- Visible front step of a delivery robot, between its base and two sliding doors.
- Datum: z = 0 at the seam above the base, robot's centre, doors toward -y.
- Body outline: 420 (x) by 490 (y), corners R70. Side shells start at y = -175 and continue this outline.
- Support: a metal floor with its top at z = 3 and its front edge at y = -227. Screws of 4.8 come up through it at (±100, -200). The base has an open slot, 26 high, below the sill, so it gives no support.
- Lower bay: its mouth is at y = -217, x ±139. From there back it covers the sill, with its underside at z = 34.5.
- Lower door, shut: lower edge at z = 34.5, x ±184, front face at y = -230.
- Upper door, open: it follows the outline, with its lower edge at z = 33. Its ends at y = -177 have R20 lower corners.
- Neither door may touch the sill.
- Load: a guest rests 10 kg of goods on it, 100 N.
- Wiped daily; white, to match moulded shells. 2,000 a year.

A visible, curved white part at 2,000 a year suits injection moulding in ABS, like the shells around it. The walls are 3 mm. The outer sides lean by 1 degree, and the part opens downward, so the mould needs no slides.

The doors set the height. The top is at z = 32, which leaves 1 mm under the open upper door and 2.5 mm under the shut lower one. A bevel about 12 mm wide and 8 mm high breaks the front edge.

At both ends the sill sweeps up to z = 40 to meet the side shells. The sweep has a 22 mm radius, so the upper door's R20 corner comes down inside it without contact. These ends lie outside x = 186, 2 mm clear of the lower door.

Two bosses, 26 mm long, reach from the top wall down to the metal floor. They take the screws from below, so none shows. With a rib ahead of each, they carry the 100 N.

Without the ribs, the bosses would be too weak for it. In front of the bay, goods stand on the last 16 mm of the flat top, up to 33 mm ahead of the screws. Set down before one boss, they would bend it with 100 x 33 = 3300 N mm. Its tip, 9.6 mm across with a 4.1 mm bore, has a section modulus of 84 mm³, so the stress would be 39 MPa, about the yield of ABS. A rib therefore runs forward from each boss to y = -225 and stands on the floor at z = 3. It is 1.8 mm thick at the top wall, 60% of that wall, to keep sink marks off the visible top, and draft thins it to 1.3 mm at its foot. Even if only the front 10 mm of the foot bears, the goods overhang the middle of that by just 13 mm. They then pull on the screw with 100 x 13 / 20 = 65 N, little for a 4.8 screw, and press the foot with 165 N. On 10 x 1.3 mm that is 13 MPa, a third of the yield.

The model, in CadQuery:

```python
"""Sill, drawn at its height in the robot: z = 250 here is the brief's z = 0."""

import math
import cadquery as cq

WIDTH = 420
LENGTH = 490
CORNER = 70
FRONT = -LENGTH / 2
WALL = 3
SEAM = 1
DRAFT, LOW_DRAFT = 1, 0.6
SIDE_END = 175  # the side shells reach this far to front and rear
TOWER_Z = 250
DOOR_GAP = 2
LOWER_WIDTH = 368
SILL_EDGE_Z, SILL_TOP_Z, SILL_BEVEL, SWEEP = 273, 282, 13, 22
SILL_SCREWS = [(-100, -200), (100, -200)]
SILL_RIB, SILL_RIB_Y = (1.8, 22.5), -214  # size at the top wall, and middle; it starts in the boss's wall, clear of the bore
THICK = 3.04
PILOT = {2.9: 2.4, 3.5: 2.9, 4.8: 4.1}  # for thread-forming screws
PLATE_TOP = 35
GUIDE_L = 167.5
DECK_Z = PLATE_TOP + GUIDE_L
DECK_TOP = DECK_Z + THICK
RISER = (150, 25.4, 44.45)
FLOOR_Z = DECK_TOP + RISER[2]
FLOOR_TOP = FLOOR_Z + THICK


def tan(degrees):
    return math.tan(math.radians(degrees))


def block(origin, size, radius, height, taper=0, way=(0, 0, 1)):
    """A rounded block that stands on a place and narrows by taper."""
    outline = cq.Sketch().rect(*size).vertices().fillet(radius)
    return cq.Workplane(cq.Plane(origin, (1, 0, 0), way)).placeSketch(outline).extrude(height, taper=taper)


def grown(size, by):
    return size[0] + 2 * by, size[1] + 2 * by


def boss(point, length, screw):
    """A cored boss for a thread-forming screw, with its tip at the point; it widens upward."""
    bore = PILOT[screw] / 2
    return (
        cq.Workplane("XZ")
        .polyline([(bore, 0), (screw, 0), (screw + length * tan(LOW_DRAFT), length), (bore - length * tan(0.5), length)])
        .close()
        .revolve(360, (0, 0, 0), (0, 1, 0))
        .translate(point)
    )


def across_body(points):
    """A side outline (y, z) drawn right across the robot."""
    return cq.Workplane("YZ").polyline(points).close().extrude(WIDTH, both=True)


def sill_body(inset=0):
    """The bevelled sill, whose ends sweep up to the side shells; with an inset, the room under it."""
    size, end = grown((WIDTH, LENGTH), -inset), -SIDE_END - SEAM / 2
    centre = (-SIDE_END - SWEEP - 0.5, SILL_EDGE_Z + 2 + SWEEP)

    # ears, hollowed by the sweep
    radius = SWEEP + inset
    start = -math.asin((7 + inset) / radius)
    middle = (start - math.pi / 2) / 2
    ears = (
        cq.Workplane("YZ")
        .moveTo(FRONT + 20, SILL_EDGE_Z - 1 - inset)
        .lineTo(0, SILL_EDGE_Z - 1 - inset)
        .lineTo(0, centre[1] - 7 - inset)
        .lineTo(centre[0] + radius * math.cos(start), centre[1] - 7 - inset)
        .threePointArc(
            (centre[0] + radius * math.cos(middle), centre[1] + radius * math.sin(middle)),
            (centre[0], centre[1] - radius),
        )
        .close()
        .extrude(WIDTH, both=True)
    )
    # room for the lower door
    half = LOWER_WIDTH / 2 + DOOR_GAP + inset
    door = (
        cq.Workplane("XZ")
        .polyline([(-half, SILL_EDGE_Z - 10), (half, SILL_EDGE_Z - 10), (half + 1, SILL_EDGE_Z + 30), (-half - 1, SILL_EDGE_Z + 30)])
        .close()
        .extrude(LENGTH, both=True)
    )
    ears = ears.cut(door)

    # the bevel runs in from the walls to the top
    bevel = SILL_BEVEL - inset * 0.7
    drop = bevel * 0.7
    bevel_z = SILL_TOP_Z - inset - drop
    outer, corner = grown(size, 1), CORNER - inset + 1
    return (
        block((0, 0, TOWER_Z), outer, corner, bevel_z - TOWER_Z)
        .union(block((0, 0, bevel_z), outer, corner, drop, math.degrees(math.atan2(bevel, drop))))
        .union(ears)
        .intersect(block((0, 0, TOWER_Z), size, CORNER - inset, 60, DRAFT))
        .intersect(across_body([(FRONT - 5, TOWER_Z), (end + inset, TOWER_Z), (end + inset - 60 * tan(LOW_DRAFT), TOWER_Z + 60), (FRONT - 5, TOWER_Z + 60)]))
    )


sill = sill_body().cut(sill_body(WALL))
for x, y in SILL_SCREWS:
    sill = sill.union(boss((x, y, FLOOR_TOP), SILL_TOP_Z - WALL - FLOOR_TOP, 4.8))
for x, _ in SILL_SCREWS:  # ribs that stand on the floor ahead of the bosses, under the goods
    sill = sill.union(block((x, SILL_RIB_Y, SILL_TOP_Z - WALL), SILL_RIB, 0.6, SILL_TOP_Z - WALL - FLOOR_TOP, LOW_DRAFT, way=(0, 0, -1)))

result = sill
```
